A cast aluminium lever carries a robot's column and sits on a vertical steel pivot shaft. This part holds the lever down on the shaft's collar.

The datum is the lever's flat top, on the shaft's axis. The lever's bore is 25 mm with a mouth of 26 mm; the shaft ends 1 mm below the top and has an M8 thread in its end. The column can tip the lever with 36 N m over a collar 32 mm across, which could pull on the thread with about 2,250 N. A height stop, 30 mm wide, is sometimes lowered until it rests on this part; it covers everything from 12 mm off the axis outwards on one side. The lift shafts are 80 mm from the axis. Yearly need: 300.

A plain disc does both jobs. I cut it by laser from 4.76 mm S235 and zinc it, 40 mm across with a 9 mm hole for the M8 screw.

Because the shaft ends 1 mm low, the disc presses on the lever and never on the shaft. Its ring of contact runs from 26 to 40 mm, about 726 mm², so 2,250 N gives 3 MPa on the aluminium. A standard M8 washer, 16 mm across, would drop into the bore.

The 20 mm radius also reaches 8 mm under the height stop, which therefore lands on steel and not on the painted casting. A button head 14 mm across stays 5 mm clear of the stop's inner end.

The part in CadQuery (millimetres):

```python
"""End washer."""

import cadquery as cq

CLEAR = {3: 3.4, 4: 4.5, 5: 5.5, 6: 6.6, 8: 9, 10: 11}
WEB = 4.76


def make_end_washer():
    return cq.Workplane("XY").circle(20).circle(CLEAR[8] / 2).extrude(WEB)


result = make_end_washer()
```
